A small air gripper closes on its workpiece with two of these fingers, which makes 2,000 a year. Take the pivot axis as datum, x outboard and z toward the tip. The finger turns on a greased 4.97 mm pin between walls 8.975 mm apart, above a floor at z = -12.5. A roller, 4.96 mm in diameter and 4 mm long in a fork 4.4 mm wide whose cheeks reach out to x = -4.7, drives it along x = -8: from z = -8.75 with the finger 2.5 degrees past parallel, through -7.36 at parallel, to +8.23 at 90 degrees open. The finger is slid onto its roller in assembly, and an equal finger turns about x = -30. Jaws bolt on with M3 screws at z = 25.5 and 33.5, and a hand may push with 150 N at z = 37. Outboard there is room to x = 6.

A straight slot that passes 5 mm from the pivot and leans 20 degrees fits all three roller positions. It is 5 mm wide and open at the end, with a flared mouth to find the roller.

The hand load puts 150 x 37 / 10.75 = 516 N on the slot when the finger is fully closed. The outer prong, 4 mm thick and about 3.5 mm wide at its root, then sees some 340 MPa, so the finger is steel. I mill it from 16MnCr5 bar and case harden only the cam and hub, where roller and pin run. The M3 threads stay soft. The cam flanks are ground, and the slot ends in a slightly wider round where the wheel runs out.

The cam tongue is 4 mm thick to pass the fork, and ends 14.5 mm from the pivot, so the two fingers miss each other by 1 mm. The bar above is 7 x 8.9 mm, which fills the gap between the walls and guides the finger.

The part in FreeCAD (millimetres):

```python
"""Finger."""

import math
import FreeCAD as App
import Part
from FreeCAD import Vector

LEAD = 0.3  # lead-in at mouths and ends
SLOT_W = 9
PIVOT_D = 5
FINGER_T = SLOT_W - 0.1  # 0.075 of play between the anodised walls
FINGER_IN, FINGER_OUT, FINGER_TIP, HEEL, FINGER_EDGE = -3, 4, 37, 2, 0.4
JAW_M, JAW_FIRST, JAW_PITCH, JAW_SINK_D = 3, 3.5, 8, 3.8  # two M3 through each finger for the user's jaws
HUB_R, BLEND_R, ROOT_R = 4, 3.5, 0.5
TONGUE_T, TONGUE_R, TONGUE_BACK, TONGUE_TOP, TONGUE_CORNER = 4, 14.5, 11, 8, 4.5  # forked cam tongue
PRONG_L, PRONG_BACK, PRONG_R = 12, 10, 1.5  # both prongs widen toward their roots
CAM_W, CAM_OFFSET, CAM_ANGLE = 5, 5, 20  # the slot passes the pivot at this offset and leans this far from the z axis
CAM_ROOT, CAM_RELIEF_R = 5.3, 2.6  # the slot's round end, where the grinding wheel runs out
CAM_END, CAM_FLARE = 11.5, 30  # the slot's mouth flares to take the roller


def on_cam(across, along):
    """A point of the finger: across the cam slot from the pivot, and along it toward its mouth."""
    lean = math.radians(CAM_ANGLE)
    return Vector(-across * math.cos(lean) - along * math.sin(lean), 0, across * math.sin(lean) - along * math.cos(lean))


def plate(edges, thickness):
    """A plate with this outline, centred on the XZ plane."""
    face = Part.Face(Part.Wire(edges))
    return face.translated(Vector(0, -thickness / 2, 0)).extrude(Vector(0, thickness, 0))


def corner_edges(solid, *points):
    """The edges across a plate at these corners of its outline."""
    return [e for e in solid.Edges if any(e.CenterOfMass.distanceToPoint(p) < 0.01 for p in points)]


def countersunk_hole(mouth, inward, radius, sink_radius, depth):
    """A hole with a 90 degree countersink at its mouth."""
    bore = Part.makeCylinder(radius, depth, mouth, inward)
    sink = Part.makeCone(sink_radius, radius, sink_radius - radius, mouth, inward)
    return [bore, sink]


JAW_Z = (FINGER_TIP - JAW_FIRST, FINGER_TIP - JAW_FIRST - JAW_PITCH)


def shank_plate():
    """The finger where it has its full thickness: bar, heel and hub."""
    heel, prong = Vector(FINGER_OUT, 0, -HEEL), on_cam(0, PRONG_L)
    under = heel.x + (prong.x - heel.x) * (HEEL - HUB_R) / (prong.z - heel.z)  # where the heel's slope meets the hub's underside
    # The blend between hub and bar touches both
    blend_x = FINGER_IN - BLEND_R
    blend = Vector(blend_x, 0, math.sqrt((HUB_R + BLEND_R) ** 2 - blend_x ** 2))
    hub_end = blend * (HUB_R / (HUB_R + BLEND_R))
    bar_end = Vector(FINGER_IN, 0, blend.z)
    blend_mid = blend + (hub_end + bar_end - blend * 2).normalize() * BLEND_R
    hub_start = Vector(0, 0, -HUB_R)
    lines = Part.makePolygon([
        bar_end,
        Vector(FINGER_IN, 0, FINGER_TIP),
        Vector(FINGER_OUT, 0, FINGER_TIP),
        heel,
        Vector(under, 0, -HUB_R),
        hub_start,
    ])
    hub_arc = Part.Arc(hub_start, Vector(-HUB_R, 0, 0), hub_end).toShape()
    blend_arc = Part.Arc(hub_end, blend_mid, bar_end).toShape()
    return plate(lines.Edges + [hub_arc, blend_arc], FINGER_T)


def finger_plate():
    """The whole finger seen along its pivot, before the cam slot is cut."""
    shoulder, corner = Vector(FINGER_IN, 0, TONGUE_TOP), Vector(-TONGUE_BACK, 0, TONGUE_TOP)
    outer, inner = CAM_OFFSET + CAM_W / 2, CAM_OFFSET - CAM_W / 2
    back_end = on_cam(PRONG_BACK, math.sqrt(TONGUE_R ** 2 - PRONG_BACK ** 2))
    fork_end = on_cam(outer, math.sqrt(TONGUE_R ** 2 - outer ** 2))
    lines = Part.makePolygon([
        fork_end,
        on_cam(inner, PRONG_L),
        on_cam(0, PRONG_L),
        Vector(FINGER_OUT, 0, -HEEL),
        Vector(FINGER_OUT, 0, FINGER_TIP),
        Vector(FINGER_IN, 0, FINGER_TIP),
        shoulder,
        corner,
        back_end,
    ])
    arc = Part.Arc(back_end, (back_end + fork_end).normalize() * TONGUE_R, fork_end).toShape()
    outline = plate(lines.Edges + [arc], 2 * FINGER_T)
    outline = outline.makeFillet(BLEND_R, corner_edges(outline, shoulder))
    outline = outline.makeFillet(TONGUE_CORNER, corner_edges(outline, corner))
    return outline.makeFillet(PRONG_R, corner_edges(outline, back_end, on_cam(0, PRONG_L)))


# Bar and hub
finger = shank_plate()
finger = finger.makeChamfer(FINGER_EDGE, [e for e in finger.Edges if abs(e.CenterOfMass.y) > FINGER_T / 2 - 0.01])

# Cam tongue: a plate with rounded roots, trimmed to the outline, and its slot
tongue = Part.makeBox(3 * TONGUE_R, TONGUE_T, 3 * FINGER_TIP, Vector(-1.5 * TONGUE_R, -TONGUE_T / 2, -1.5 * FINGER_TIP))
finger = finger.fuse(tongue).removeSplitter()
roots = [
    e
    for face in finger.Faces if abs(abs(face.CenterOfMass.y) - TONGUE_T / 2) < 0.01
    for wire in face.Wires if not wire.isSame(face.OuterWire)
    for e in wire.Edges
]
finger = finger.makeFillet(ROOT_R, roots)
finger = finger.common(finger_plate()).removeSplitter()
tip_edges = [e for e in finger.Edges if e.CenterOfMass.z > FINGER_TIP - 0.01 and e.BoundBox.XLength < 0.01]
finger = finger.makeChamfer(FINGER_EDGE, tip_edges)

relief = Part.makeCylinder(CAM_RELIEF_R, FINGER_T, on_cam(CAM_OFFSET, CAM_ROOT) - Vector(0, FINGER_T / 2, 0), Vector(0, 1, 0))
flank = [(CAM_W / 2, CAM_ROOT), (CAM_W / 2, CAM_END), (CAM_W / 2 + (TONGUE_R - CAM_END) * math.tan(math.radians(CAM_FLARE)), TONGUE_R)]
points = [on_cam(CAM_OFFSET + w, s) for w, s in flank] + [on_cam(CAM_OFFSET - w, s) for w, s in reversed(flank)]
slot = plate(Part.makePolygon(points + points[:1]).Edges, FINGER_T)
finger = finger.cut(relief.fuse(slot))

# Pivot bore and jaw holes
holes = []
for way in (1, -1):
    holes += countersunk_hole(Vector(0, way * FINGER_T / 2, 0), Vector(0, -way, 0), PIVOT_D / 2, PIVOT_D / 2 + LEAD, FINGER_T)
for x in (FINGER_IN, FINGER_OUT):
    for z in JAW_Z:
        holes += countersunk_hole(Vector(x, 0, z), Vector(-x, 0, 0), JAW_M / 2, JAW_SINK_D / 2, FINGER_OUT - FINGER_IN)
for hole in holes:
    finger = finger.cut(hole)

result = finger.removeSplitter()
Part.show(result)
```
